Three steel plates, 1,200 mm apart, carry the long earthing shaft of an outdoor switch. Each plate needs a bearing for it.

- Shaft: painted steel pipe, Ø42, threaded through all three bearings from its end.
- Plate: 6 mm thick, with a bored hole of Ø48 that is free of zinc.
- Motion: 78° to and fro, by hand, 2,000 times.
- Radial load: up to about 900 N at the plate nearest the drive.
- At one plate, set collars of Ø60 on the shaft locate it endwise against the bearing: one directly, the other through a loose nylon ring, Ø58 and 6 mm thick.
- The bearing must stay in its plate at −40 °C as well as at +40 °C, in rain, and go in without extra fasteners.
- The plates will not line up exactly.
- 900 a year.

Slow quarter turns on a painted, wet pipe suit nylon: it cannot rust, and is kind to the paint. The load is light for it, 900/(42 × 10.4) = about 2 MPa. At 900 a year the bush is turned from cast tube; a mould is not needed.

It snaps into the plate. A flange of Ø56, 3 mm thick, stops it on one side, and a barb of Ø48.8 on the other. Between them is a seat of Ø48, 6.2 mm long for the 6 mm plate. The barb is sized for frost: cooled by 60 K, nylon shrinks by about 0.5 %, which leaves Ø48.6, still larger than the hole.

The bore is Ø42.9. Nylon swells as it takes up water, and I allow 0.3 mm for that. The remaining 0.6 mm covers paint and plates that are slightly out of line.

The flange also gives the set collar a nylon face to run against. Both ends are chamfered by 0.8 mm, which helps the pipe to enter.

The model, in CadQuery:

```python
"""Bearer bush."""

import cadquery as cq

SLIP = 0.2
RING_EDGE = 0.8
NYLON_CLOSURE = 0.3
PIPE_BORE = 42.6
BEARER_T, BEARER_BORE, BEARER_FLANGE_D, BEARER_FLANGE = 6, 48, 56, 3
BARB_D, BARB_L = 48.8, 3  # keeps a bush in its bearer in frost


result = (
    cq.Workplane("XY", origin=(0, 0, -BEARER_FLANGE))
    .circle(BEARER_FLANGE_D / 2)
    .extrude(BEARER_FLANGE)
    .faces(">Z")
    .workplane()
    .circle(BEARER_BORE / 2)
    .extrude(BEARER_T + SLIP)
    .faces(">Z")
    .workplane()
    .circle(BARB_D / 2)
    .extrude(BARB_L - SLIP)
    .faces(">Z")
    .workplane()
    .hole(PIPE_BORE + NYLON_CLOSURE)
    .faces("<Z or >Z")
    .edges()
    .chamfer(RING_EDGE)
)
```
